Dirty air leaves a robot's floor module through a soft hose and enters the bin standing above it. This piece holds the hose's end and gives the joint's foam ring a seat.

Datum: the hose's axis, at the module's flat top.

- Hose end: a collar 44 mm across and 1.6 mm thick lies on the flat top. Above it a neck, 36 mm across, rises to 5.5 mm.
- Screws: 2.9 mm with heads 5.5 mm across and 2.4 mm high, at (-18, -21), (18, -21) and (0, 26).
- Foam ring: 44 mm outside, 36.4 mm inside, 5 mm thick, to be squeezed to 3.7 mm against the bin's floor, which is 7 mm up.
- Suction up to 20 kPa; the bin is lifted off daily.
- 3,000 a year.

The bin's floor at 7 mm less 3.7 mm of squeezed foam leaves 3.3 mm, and that is the plate's thickness. The loads are small: foam pressed by a quarter pushes back with about 20 kPa x 480 mm² = 10 N. ABS, injection moulded without slides, is enough.

A recess underneath, 44.4 mm across and 1.4 mm deep, takes the hose's 1.6 mm collar. The missing 0.2 mm is the squeeze that seals it when the screws go down. Above the recess 1.9 mm of plate remains. The 36.2 mm bore lets the neck through into the foam ring.

The outline is 48 x 58 mm, with large front corners that follow the port round the single front screw. All three screw heads lie clear of the foam, and at 2.4 mm high they stay 1.3 mm below the bin.

The part in build123d (millimetres):

```python
"""Port flange, drawn where it sits in the robot: the hose's axis at the module's flat top is (-4, -122, 123)."""

import math
from functools import cache
from build123d import *

CLEAR = 3.3
RING_GAP = 3.7
TRAY_FLOOR = 130
RISER_AT = (-4, -122)
FLANGE_BOLTS = [(RISER_AT[0] + u, RISER_AT[1] + v) for u, v in ((-18, -21), (18, -21), (0, 26))]
HOSE_FLANGE = 44
PLATEAU = 123
FLANGE_TOP = TRAY_FLOOR - RING_GAP


def spot(axis, u, v, h):
    return Vector(*{"x": (h, u, v), "y": (u, h, v), "z": (u, v, h)}[axis])


def sketch(axis, corners, h, inset=0):
    """A closed outline through corners (u, v, radius), drawn in by inset."""
    flat, count = [Vector(*c[:2]) for c in corners], len(corners)
    hand = math.copysign(1, sum(flat[i - 1].cross(flat[i]).Z for i in range(count)))
    runs = []
    for i, corner in enumerate(corners):
        a, b = (flat[i] - flat[i - 1]).normalized(), (flat[(i + 1) % count] - flat[i]).normalized()
        point = flat[i] + Vector(0, 0, hand).cross(a + b) * (inset / (1 + a.dot(b)))
        turn = math.atan2(a.cross(b).Z, a.dot(b)) * hand
        if len(corner) > 2 and corner[2]:
            r = max(corner[2] - math.copysign(1, turn) * inset, 0.3)
            reach, sag = r * math.tan(abs(turn) / 2), r / math.cos(turn / 2) - r
            runs.append([point - a * reach, point + (b - a).normalized() * sag, point + b * reach])
        else:
            runs.append([point])
    runs, edges = [[spot(axis, p.X, p.Y, h) for p in run] for run in runs], []
    for run, following in zip(runs, runs[1:] + runs[:1]):
        if len(run) == 3:
            edges.append(Edge.make_three_point_arc(*run))
        if (following[0] - run[-1]).length > 1e-6:
            edges.append(Edge.make_line(run[-1], following[0]))
    return Wire(edges)


def slab(axis, corners, h0, h1, inset=0):
    """A straight extrusion."""
    return Solid.extrude(Face(sketch(axis, corners, h0, inset)), spot(axis, 0, 0, h1 - h0))


def ring(axis, at, *profile):
    """A closed profile of (height, diameter) revolved about the axis through at."""
    points = [spot(axis, at[0] + d / 2, at[1], h) for h, d in profile]
    return Solid.revolve(Face(Wire.make_polygon(points)), 360, Axis(spot(axis, *at[:2], 0), spot(axis, 0, 0, 1)))


def rod(axis, at, *profile):
    """A solid of revolution through (height, diameter)."""
    return ring(axis, at, (profile[0][0], 0), *profile, (profile[-1][0], 0))


def hole(axis, at, h0, h1, d=CLEAR):
    return rod(axis, at, (h0, d), (h1, d))


def cut(shapes):
    add(shapes, mode=Mode.SUBTRACT)


@cache
def make_port_flange():
    x, y = RISER_AT
    with BuildPart() as flange:
        add(slab("z", [(x - 24, y - 26, 3), (x + 24, y - 26, 3), (x + 24, y + 32, 22), (x - 24, y + 32, 22)], PLATEAU, FLANGE_TOP))
        cut([ring("z", RISER_AT, (PLATEAU - 1, 0), (PLATEAU - 1, HOSE_FLANGE + 0.4), (PLATEAU + 1.4, HOSE_FLANGE + 0.4), (PLATEAU + 1.4, 36.2), (PLATEAU + 4, 36.2), (PLATEAU + 4, 0)), *(hole("z", at, 120, 130) for at in FLANGE_BOLTS)])
    return flange.part


result = make_port_flange()
```
